A crawler's side frame stands on its bottom rollers, and this part passes the weight from the frame's wall to one end of a roller's fixed shaft.

All sizes are from the roller's axis and the track's middle. The shaft carries a steel collar 84 mm in diameter, from 69 to 86.8 mm out, with a 1 mm chamfer at its outer end. The wall's inner face is at 88. The turning roller ends at 72. An M16 bolt through the wall, on the axis, clamps the shaft endways; it would slip at about 16 kN, so it must not carry weight.

Worst case, one roller takes 56 kN upward, which is 28 kN for each end. The roller is fitted from below, and must come out that way after years in mud. Quantity: 2,880 a year.

The frame's weight presses down on the collar, so the saddle needs to cover the top of it and nothing else. It is a laser-cut piece of 10 mm S355, 84 mm wide and 36 high, welded flat against the wall. It stays 6 mm clear of the turning roller.

A 42 mm radius matches the collar and wraps about 123° of it. The arc stops 20 mm above the axis, so nothing hooks under the collar and the roller drops straight out.

Less the chamfer, 7.8 mm of the collar's length bears on the seat. Over the 74 mm chord that is 28,000 / (74 × 7.8) = 49 MPa, low for S355. At the crown 14 mm of steel remains above the collar, and the straight top and sides give plain runs for the weld. The seat stays free of paint, so the frame stands on steel.

The model, in CadQuery:

```python
"""Roller saddle. The roller's axis is the z axis, and y is up. The plate's z = 0 to 10 lies 78 to 88 mm out from the track's middle."""

import cadquery as cq

SADDLE_T, SADDLE_ZS = 10, (20, 56)  # the frame stands on the bottom rollers' collars by these; above their axis
COLLAR_D = 84

low, high = SADDLE_ZS
saddle = (
    cq.Workplane("XY")
    .moveTo(0, (low + high) / 2)
    .rect(COLLAR_D, high - low)
    .extrude(SADDLE_T)
    .edges("|Z and >Y")
    .fillet(6)
    .cut(cq.Workplane("XY").circle(COLLAR_D / 2).extrude(SADDLE_T))
)

result = saddle
```
